A motor rotor of 2.7 kg, with ten magnets round a steel core, has to be balanced. Metal can't be taken from magnets or core, so each end of the core needs a part that offers it.

- Shaft seat: 36.08 mm. The front one rests against a 39 mm collar.
- Core and magnets: 48 mm long, magnets out to radius 39.5 mm.
- A fixed ring stands 3 mm before the front of the core.
- The rotor enters through an 81 mm bore.
- Balance: G2.5 at 3000 r/min, correction at both ends.
- It must not short the magnets' flux at their ends.
- 40,000 a year.

The part touches the ends of all ten magnets, so ordinary steel would bridge their poles. Stainless 304 is practically non-magnetic, and dense enough for small drillings to count.

It is a plain ring, stamped in a compound die. The 36 mm bore presses on the shaft with 0.08 mm of grip. At 79 mm outside it covers the magnets and stays 1 mm clear of the bore all round.

A thickness of 2 mm leaves 1 mm to the fixed ring in front. G2.5 at 3000 r/min allows 2.5 / 314 = 8 µm, or 21 g mm on 2.7 kg. A 5 mm hole sunk 1.5 mm deep with a flat-ended cutter at radius 35 mm takes out 0.23 g, which corrects 8 g mm, so a few holes in each plate do the work and spare the magnets behind. A common twist drill won't do: its point alone is 1.5 mm long, so at that depth it takes out only a third as much, and to take out the full 0.23 g it would have to go 2.5 mm deep, into the magnets.

The model, in CadQuery:

```python
"""End plate."""

import cadquery as cq

CORE_D = 36
END_PLATE_D, END_PLATE_T = 79, 2  # the rotor is balanced to G2.5 by drilling into both

plate = (
    cq.Workplane("XY")
    .circle(END_PLATE_D / 2)
    .circle(CORE_D / 2)
    .extrude(END_PLATE_T)
)

result = plate
```
